An air cylinder that moves a tyre changer's blast nozzle needs a carrier that shields it from below and from the right. Heights are from the cylinder's axis, lengths from its front face.

- Cylinder: 75 mm square, 471 mm long, 4.2 kg. It is bolted at its rear; its front end rests on a 5 mm rubber pad. It goes in from above, rod first, tilted 3 degrees over the front. Its front cap bolts, on a 56.5 mm square, take an 8 mm key from the front. A position switch in its top, at 49 to 71 mm, must be seen from the right.
- Two mild steel ribs carry the part: one under it at 265 to 271 mm, top edge 44.8 mm below the axis, and one across its rear end at 471 mm.
- A sheet cover closes the top and left. Its two M4 screws enter from the left, 5 mm below the axis, at 103 and 418 mm. From 243 mm back, the cover's underside rests on the part's right side, 41.8 mm above the axis.
- An air block sits against the right side, 42 mm from the axis, with M5 screws 9 mm below the axis at 55 and 70 mm.
- Tubes and leads, up to 6 mm thick, leave to the right between 165 and 211 mm, centred 38 mm above the axis.
- Workshop air, splashes and knocks; 300 a year.

The front pad carries only about half the cylinder's weight, 21 N, so this is a folded sheet job: 2.28 mm S235, laser cut, which welds to the ribs.

The floor is 42.5 mm below the axis, leaving 5 mm under the 75 mm cylinder for the rubber. The front wall stops 16.5 mm below the axis, so the tilted cylinder passes over it; the left wall is as low. The right wall rises to 38 mm to shield the cylinder and carry the air block, and to 41.8 mm further back, where the cover rests on it. A notch down to 32 mm lets the tubes out, and one down to 28 mm, at 22 to 61 mm, gives sight of the switch. Two 9.5 mm holes in the front wall let the key through to the lower cap bolts.

Two tabs on the left wall reach up to the cover's screws. Their 5.4 mm holes take clinch nuts, since the sheet is too thin for a good M4 thread. The floor and the right wall have no lightening windows. Two in each would remove about 0.6 kg, but they would leave the cylinder open to splashes and knocks over 355 mm of its 471 mm below and 290 mm on the right. Water that does get in runs out at the two front corners, where the folds stop short of each other.

CAD program (FreeCAD, mm):

```python
"""Cylinder tray. x and z are from the cylinder's axis; y is from the tray's own front face, 7 mm ahead of the cylinder's."""

import math

import FreeCAD as App
import Part
from FreeCAD import Vector

RIGHT = Vector(1, 0, 0)
LEFT = Vector(-1, 0, 0)
BACK = Vector(0, 1, 0)
UP = Vector(0, 0, 1)
CORNER_GAP = 0.8
CLEAR = {4: 4.5, 5: 5.5, 6: 6.6, 8: 9, 10: 11}
CLINCH_HOLE = 5.4
SLIDE_Y = 90
SLIDE_Z = 50
SLIDE_HOLES = 56.5
SLIDE_STROKE = 350  # parks the nozzle outside a 265/70 R17 tyre
SLIDE_L = 121 + SLIDE_STROKE
SLIDE_END = SLIDE_Y + SLIDE_L
TRAY_T, TRAY_LEFT, TRAY_RIGHT, TRAY_FRONT, TRAY_FLOOR, TRAY_RIM, TRAY_WALL = 2.28, -42, 42, 83, -42.5, -16.5, 38
SIGHT_NOTCH = (29, 68, 28)
CABLE_NOTCH, HOOD_REST, HOOD_SCREWS, HOOD_SCREW_Z, HOOD_TAB = (172, 218, 32), 250, (110, 425), -5, 20
HOOD_T = 1.21
HOOD_TOP = 43
HOOD_HOLE = 9.5
INLET_Y = 138
INLET_Z = 55
INLET_SCREWS = (7, 22)
INLET_SCREW_DROP = 14


def square(pitch):
    return [(a * pitch / 2, b * pitch / 2) for a in (-1, 1) for b in (-1, 1)]


def slab(x0, x1, y0, y1, z0, z1):
    return Part.makeBox(x1 - x0, y1 - y0, z1 - z0, Vector(x0, y0, z0))


def bend(start, end, a, b, thickness, radius):
    """A square bend along the outside corner from start to end, between two legs that leave it those ways."""
    outer = radius + thickness
    centre = Vector(*start) + (a + b) * outer
    middle = (a + b) * math.sqrt(0.5)
    profile = Part.Wire([
        Part.Arc(centre - a * outer, centre - middle * outer, centre - b * outer).toShape(),
        Part.LineSegment(centre - b * outer, centre - b * radius).toShape(),
        Part.Arc(centre - b * radius, centre - middle * radius, centre - a * radius).toShape(),
        Part.LineSegment(centre - a * radius, centre - a * outer).toShape(),
    ])
    return Part.Face(profile).extrude(Vector(*end) - Vector(*start))


def tab(y):
    """A hood screw's tab on the left wall's rim, with rounded top corners."""
    top = TRAY_RIM + HOOD_TAB
    plate = slab(TRAY_LEFT, TRAY_LEFT + TRAY_T, y - HOOD_TAB / 2, y + HOOD_TAB / 2, TRAY_RIM, top)
    corners = [e for e in plate.Edges if abs(e.Length - TRAY_T) < 1e-4 and abs(e.CenterOfMass.z - top) < 1e-4]
    return plate.makeFillet(3, corners)


t, turn, end, low = TRAY_T, 2 * TRAY_T, SLIDE_END - TRAY_FRONT, TRAY_FLOOR - TRAY_T
floor_plate = slab(TRAY_LEFT + turn, TRAY_RIGHT - turn, turn, end, low, TRAY_FLOOR)
piece = floor_plate.multiFuse([
    bend((TRAY_LEFT, turn, low), (TRAY_LEFT, end, low), RIGHT, UP, t, t),
    bend((TRAY_RIGHT, turn, low), (TRAY_RIGHT, end, low), LEFT, UP, t, t),
    bend((TRAY_LEFT + turn, 0, low), (TRAY_RIGHT - turn, 0, low), BACK, UP, t, t),
    slab(TRAY_LEFT, TRAY_RIGHT, 0, t, low + turn, TRAY_RIM),
    slab(TRAY_LEFT, TRAY_LEFT + t, t + CORNER_GAP, end, low + turn, TRAY_RIM),
    slab(TRAY_RIGHT - t, TRAY_RIGHT, t + CORNER_GAP, end, low + turn, TRAY_WALL),
    slab(TRAY_RIGHT - t, TRAY_RIGHT, HOOD_REST, end, TRAY_WALL, HOOD_TOP - HOOD_T),
] + [tab(y) for y in HOOD_SCREWS]).removeSplitter()

cuts = []
for start, stop, floor in (SIGHT_NOTCH, CABLE_NOTCH):
    cuts.append(slab(TRAY_RIGHT - t, TRAY_RIGHT, start, stop, floor, TRAY_WALL))
for y in HOOD_SCREWS:
    cuts.append(Part.makeCylinder(CLINCH_HOLE / 2, t, Vector(TRAY_LEFT, y, HOOD_SCREW_Z), RIGHT))
for y in INLET_SCREWS:
    at = Vector(TRAY_RIGHT - t, INLET_Y + y - TRAY_FRONT, INLET_Z - INLET_SCREW_DROP - SLIDE_Z)
    cuts.append(Part.makeCylinder(CLEAR[5] / 2, t, at, RIGHT))
for u, v in square(SLIDE_HOLES):
    if v < 0:
        cuts.append(Part.makeCylinder(HOOD_HOLE / 2, t, Vector(u, 0, v), BACK))

result = piece.cut(cuts).removeSplitter()
Part.show(result)
```
